- Covers a hand opening in the front of a headstock, through which a fitter reaches one holding-down screw.
- Datum: centre of the opening, on a flat painted 12 mm steel wall.
- Opening: 181 mm high, 266 mm wide, corners of 15 mm radius.
- The wall has four M5 threads, 203 mm apart in height and 288 mm in width.
- No load beyond a knock; gears turn behind it.
- Metal dust outside; it comes off only when the headstock is moved.
- One per machine, 24 a year.

Nothing pushes on this cover, so a flat sheet is enough. I use 2 mm DC01, laser cut and painted; at 24 a year no tool would pay.

The sheet measures 225 x 310 mm. It laps the opening by 22 mm all round, a wide land to keep dust out without a gasket. The four holes lie 11 mm from the edges, in the middle of that lap. They are 5.5 mm, so the sheet finds its M5 threads easily. Corners of 3 mm radius spare the fitter's hands.

CAD program (build123d, mm):

```python
"""Headstock hatch."""

from functools import cache
from build123d import *

CLEAR = {3: 3.4, 4: 4.5, 5: 5.5, 6: 6.6, 8: 9, 10: 11, 12: 13.5, 16: 17.5, 20: 22}


def corners(x, y, z=0, at=Location()):
    return [at * Pos(i * x, j * y, z) for i in (-1, 1) for j in (-1, 1)]


def cut(places, tool):
    with Locations(*places):
        add(tool, mode=Mode.SUBTRACT)


def drill(places, d, depth, above=0):
    """Plain holes, from each place along its -z."""
    cut(places, Solid.make_cylinder(d / 2, depth + above, Plane.XY.offset(-depth)))


HATCH = (225, 310, 2)
HATCH_LAP = 22
HATCH_HOLES = corners((HATCH[0] - HATCH_LAP) / 2, (HATCH[1] - HATCH_LAP) / 2)


@cache
def make_headstock_hatch():
    with BuildPart() as part:
        with BuildSketch():
            RectangleRounded(*HATCH[:2], 3)
        extrude(amount=HATCH[2])
        drill(HATCH_HOLES, CLEAR[5], 0, HATCH[2])
    return part.part


result = make_headstock_hatch()
```
